Two upright side members, 600 a year, join a floor grinder's pivoting front deck to its wheels and electrical cabinet. From the floor under the deck pivot, y rearward, z up: the pivot is a 20 mm pin at z 245, with two M6 screws 38 mm apart; buffers on the deck at y ±85 reach z 216 and must stop it at 5 degrees of tilt; a 260 mm wheel turns in the member's own plane about y 432, z 130. The cabinet's floor lies at z 290, front wall at y 400, roof at z 790 and door at y 598, with a 114 mm air opening at y 470, z 535. On the left a 40 mm hose crosses near y 226, z 455, and on the right a 16 mm valve at y 215, z 258. Covers screw on outside and at y -102, z 337; lifted, the deck loads each pin with 890 N.

Everything here lies in one plane, so the member is a flat plate, laser-cut from 8 mm S235 and welded to the cabinet's sheets. The left and right openings are cut in every plate, so one shape serves both sides.

The arm to the pivot is about 70 mm deep where it leaves the body. With the deck hanging, 890 N at 160 mm gives 142 N m and about 22 MPa. Its underside slopes 5 degrees each way from the pivot, so it lands flat on a buffer at the end of the tilt.

A 300 mm arch leaves 20 mm round the tyre. The hose gets a 56 by 130 mm slot, and the air opening is cut straight in. A small horn at the front of the arm gives the cover there a screw.

Holes for covers and fittings are tapped in the plate. The pivot hole is reamed only after welding, in line through both plates, because the weld would pull it out of line.

The part in FreeCAD (millimetres):

```python
"""Side plate, drawn flat: x runs rearward and y up from the floor under the pivot (the brief's y and z), and z through the thickness."""

import math
import FreeCAD as App
import Part
from FreeCAD import Vector

X, Z = Vector(1, 0, 0), Vector(0, 0, 1)
SIDES = (1, -1)  # left, right
PITCH = {4: 0.7}


def sin(angle):
    return math.sin(math.radians(angle))


def cos(angle):
    return math.cos(math.radians(angle))


def polar(radius, angle, x=0, y=0):
    return (x + radius * cos(angle), y + radius * sin(angle))


def corners(x, y, cx=0, cy=0):
    return [(cx + i * x, cy + j * y) for i in SIDES for j in SIDES]


PAD_Z, PIVOT_Z, DECK_TILT = 206, 245, 5
BUFFER_H = 10
PLATE_X, PLATE_T = 254, 8
ARM_EARTH = (62, 258)
PIVOT_BOLTS = [(19, 0), (-19, 0)]
WHEEL_R = 130
AXLE_Y = 432
ARCH_R = 150
ROOF_Z = 790
REAR_Y = 598
ARM_TIP = -115
VENT_AT = (470, 535)
VENT_D = 114
HOOD_MOUNTS, APRON_MOUNTS = [(228, 575), (297, 618), (436, 757)], [(210, 152), (210, 182)]
FENDER_BOLTS = [polar(216, a, AXLE_Y, WHEEL_R) for a in (65, 110, 155)]
VENT_BOLTS = corners(62, 76, *VENT_AT)
GUARD_BOLTS = [(VENT_AT[0] + s * 52.5, VENT_AT[1] + s * 52.5) for s in SIDES]
SIDE_BOLT = (582, 348)  # on the right it carries the clip of the door's loom
SIDE_PLATE_HOLES = [(6, HOOD_MOUNTS + APRON_MOUNTS + [ARM_EARTH]),
                    (5, FENDER_BOLTS + [SIDE_BOLT]),
                    (4, VENT_BOLTS + GUARD_BOLTS)]
ARM_PIVOT_HOLES = [(20, [(0, PIVOT_Z)]), (6, [(y, PIVOT_Z + z) for y, z in PIVOT_BOLTS])]  # made in line after welding
NEEDLE_AT = (215, 258)
NEEDLE_THREAD = 16
NOTCH_Y = -106
CHEEK_BOLT = (PLATE_X + PLATE_T / 2, 337)  # the front cover's screw, into a horn on the arm: its place across the machine, and its height
CHEEK_WALL = 3.5
HORN_Y, HORN_TOP = NOTCH_Y + CHEEK_WALL, CHEEK_BOLT[1] + 9


def post(d, z0, z1, at=(0, 0)):
    return Part.makeCylinder(d / 2, z1 - z0, Vector(*at, z0))


def slab(width, length, radius, z0, z1, at=(0, 0)):
    x, y = at
    w, l = width / 2, length / 2
    face = outline([(x - w, y - l, radius), (x + w, y - l, radius), (x + w, y + l, radius), (x - w, y + l, radius)])
    face.translate(Vector(0, 0, z0))
    return face.extrude(Vector(0, 0, z1 - z0))


def outline(points):
    """A face inside these corners; a third number rounds its corner."""
    places = [Vector(p[0], p[1], 0) for p in points]
    bends = []
    for i, p in enumerate(places):
        if len(points[i]) < 3:
            bends.append((p,))
            continue
        radius = points[i][2]
        u = (places[i - 1] - p).normalize()
        v = (places[(i + 1) % len(places)] - p).normalize()
        half = u.getAngle(v) / 2
        reach = radius / math.tan(half)
        middle = p + (u + v).normalize() * (radius / math.sin(half) - radius)
        bends.append((p + u * reach, middle, p + v * reach))
    edges = []
    for i, bend in enumerate(bends):
        edges.append(Part.LineSegment(bends[i - 1][-1], bend[0]).toShape())
        if len(bend) == 3:
            edges.append(Part.Arc(*bend).toShape())
    return Part.Face(Part.Wire(edges))


def drill(d, at, depth, along=Z, pitch=None):
    """Threads stand at their major diameter; a blind one runs on three pitches at the tap drill's size, to its point."""
    tools = [Part.makeCylinder(d / 2, depth + 1, at - along, along)]
    if pitch:
        core, end = (d - pitch) / 2, depth + 3 * pitch
        tools.append(Part.makeCylinder(core, end, at, along))
        tools.append(Part.makeCone(core, 0, core / math.tan(math.radians(70)), at + along * end, along))
    return tools


def arm_underside(y):
    """The arm meets a buffer when the deck has tilted to its end."""
    return PIVOT_Z + (PAD_Z + BUFFER_H - PIVOT_Z) / cos(DECK_TILT) + abs(y) * math.tan(math.radians(DECK_TILT))


plate = outline([(ARM_TIP, arm_underside(ARM_TIP)), (0, arm_underside(0)), (172, arm_underside(172), 10), (192, 135, 6),
                 (AXLE_Y, 135), (500, 255), (REAR_Y, 255, 8), (REAR_Y, ROOF_Z, 4), (400, ROOF_Z, 40),
                 (205, 600, 60), (172, 480, 60), (160, 300, 30), (HORN_Y + 28, 279, 10), (HORN_Y + 17, HORN_TOP, 6),
                 (HORN_Y, HORN_TOP, 2), (HORN_Y, 275, 4), (ARM_TIP, 275)]).extrude(Vector(0, 0, PLATE_T))
plate = plate.cut(post(2 * ARCH_R, 0, PLATE_T, (AXLE_Y, WHEEL_R)))
plate = plate.cut(post(VENT_D, 0, PLATE_T, VENT_AT))
plate = plate.cut(slab(56, 130, 24, 0, PLATE_T, (226, 455)))  # for the dust hose
plate = plate.cut(post(NEEDLE_THREAD + 0.5, 0, PLATE_T, NEEDLE_AT))
for d, places in SIDE_PLATE_HOLES + ARM_PIVOT_HOLES:
    for x, y in places:
        plate = plate.cut(drill(d, Vector(x, y, 0), PLATE_T))
for tool in drill(4, Vector(HORN_Y, CHEEK_BOLT[1], PLATE_T / 2), 9, X, PITCH[4]):
    plate = plate.cut(tool)

result = plate.removeSplitter()
Part.show(result)
```
